We need a closed housing for a valve controller on a harvester that is hosed down daily and shaken at 10 Hz.

Inside goes a circuit board, 140 x 100 x 1.6 mm, with four M4 screws at ±64 and ±44 mm from its middle. It stands on 6 mm spacers. Keep 30 mm free above it for plugs and wires. Up to six cables come in through four M20 x 1.5 glands, two at each short end: three glands take one cable each, up to 12 mm thick, and the fourth takes two or three of 5 mm. A flat lid 3 mm thick closes the top and must come off for repairs.

The housing sits on a steel face, at the narrower place the top of a tube 200 mm wide, whose rounded edges leave 144 mm flat. It has four M6 threads, at ±100 mm along the tube and ±45 mm across it from the same middle. Make 600 a year, for two places on each machine.

Water and vibration ask for one solid body with no seams. At 600 a year I mill it from 6061-T6 plate in two set-ups on a five-axis mill, which also reaches the gland threads in both ends. That needs no casting die. Then I anodise it.

The body is 176 x 136 x 48 mm with 8 mm walls and floor. The pocket leaves 10 mm round the board and 32 mm above it. Eight millimetres give each gland five turns of thread. The gland that thin cables share needs a seal insert with one hole for each, as a plain ring would let water in between them. The floor runs out to 220 mm as two ears, so the M6 bolts stay outside the sealed room.

The pocket's corners have a radius of 14 mm. A stout cutter reaches the floor, and enough metal stays there for the lid's four M4 threads. A groove 3 mm wide and 1.7 mm deep runs inside those screws. A 2.5 mm foam cord in it is squeezed by a third before the lid seats on metal.

The board's threads go through the floor, so their screws need sealant.

CAD program (OpenSCAD, mm):

```openscad
// Controller housing. The board's screws go in with thread sealant, which shuts their holes in the floor.

$fn = 96;
eps = 0.01;

BOX = [176, 136, 48];
BOX_WALL = 8;
BOX_FLOOR = 8;
BOX_FEET = [for (u = [-100, 100], v = [-45, 45]) [u, v]];
BOX_SCREWS = [for (u = [-81, 81], v = [-61, 61]) [u, v]];
BOARD_POSTS = [for (u = [-64, 64], v = [-44, 44]) [u, v]];
BOX_GLANDS = [-17, 17];
GLAND_Z = 26;
BOX_EAR = 110;
BOX_CORNER = 14;
SEAL_GROOVE = [3, 1.7];
SEAL_OUT = 2.5;

long = BOX[0];
wide = BOX[1];
high = BOX[2];

module oblong(size, radius) {
    offset(r = radius)
        square([size[0] - 2 * radius, size[1] - 2 * radius], center = true);
}

module slab(length, start, end) {
    translate([-length / 2, -wide / 2, start])
        cube([length, wide, end - start]);
}

module holes(start, end, diameter, centres) {
    for (c = centres)
        translate([c[0], c[1], start])
            cylinder(h = end - start, d = diameter);
}

// The middle of the lid's seal, or a line further out; it passes inside the lid's screws.
module seal_line(out = 0) {
    grow = SEAL_OUT + out;
    oblong([long - 2 * BOX_WALL + 2 * grow, wide - 2 * BOX_WALL + 2 * grow], BOX_CORNER + grow);
}

difference() {
    union() {
        slab(2 * BOX_EAR, 0, BOX_FLOOR);
        slab(long, 0, high);
    }

    translate([0, 0, BOX_FLOOR])
        linear_extrude(high - BOX_FLOOR + eps)
            oblong([long - 2 * BOX_WALL, wide - 2 * BOX_WALL], BOX_CORNER);

    holes(-eps, BOX_FLOOR + eps, 6.6, BOX_FEET);
    holes(-eps, BOX_FLOOR + eps, 4, BOARD_POSTS);
    holes(high - 14, high + eps, 4, BOX_SCREWS);

    for (v = BOX_GLANDS)
        translate([0, v, GLAND_Z])
            rotate([0, 90, 0])
                cylinder(h = long + 2 * eps, d = 20, center = true);

    translate([0, 0, high - SEAL_GROOVE[1]])
        linear_extrude(SEAL_GROOVE[1] + eps)
            difference() {
                seal_line(SEAL_GROOVE[0] / 2);
                seal_line(-SEAL_GROOVE[0] / 2);
            }
}
```
